- Function: join the kingpin of a walk-behind lifter to the crosswise axle of its twin rear wheels, and swing with them 80° each way.
- Datum: middle of the axle, z up, y along the axle, in mm.
- Axle: Ø33.9, passing through along y.
- Kingpin: vertical, on the z axis. Its Ø50 shoulder rests at z = 138, with a Ø24.9 spigot 15 long below it.
- Tyres: radius 172, inner walls at y = ±49.5.
- Ground clearance: at least 120, so nothing below z = −52.
- Loads: 7.4 kN down; 5.9 kN sideways at the ground.
- Wet, rough sites. 60 a year.

Two holes at right angles in a block are all this joint needs, so it is a 170 mm length of 63.5 mm square S355 bar, sawn and drilled. The square leaves 17.7 mm to each tyre and gives flat faces to weld the axle against.

The axle hole is the weakest place, with 29.5 mm of steel left beside it. The side force bends it with 5,900 × 0.172 = 1,015 N·m, or 51 MPa. At the kingpin's shoulder the moment is 1,830 N·m, but the section is nearly whole and sees about 43 MPa.

The axle hole is 34 mm. The top hole is 25 mm and 17 mm deep, 2 mm more than the spigot, so the shoulder seats before the spigot bottoms. The bar ends 32 mm under the axle, 140 mm above the ground. Steel this thick draws heat from the weld quickly, so it is preheated before axle and kingpin are welded in.

The part in OpenSCAD (millimetres):

```openscad
// Steering post.

$fn = 96;

REAR_R = 172;
LEG_TOP = 310;
TILLER_BOSS = 63.5;

eps = 0.01;

module leg() {
    difference() {
        translate([-TILLER_BOSS / 2, -TILLER_BOSS / 2, -32])
            cube([TILLER_BOSS, TILLER_BOSS, LEG_TOP - REAR_R + 32]);

        rotate([90, 0, 0])
            cylinder(d = 34, h = 80, center = true);

        translate([0, 0, LEG_TOP - REAR_R - 17])
            cylinder(d = 25, h = 17 + eps);
    }
}

leg();
```
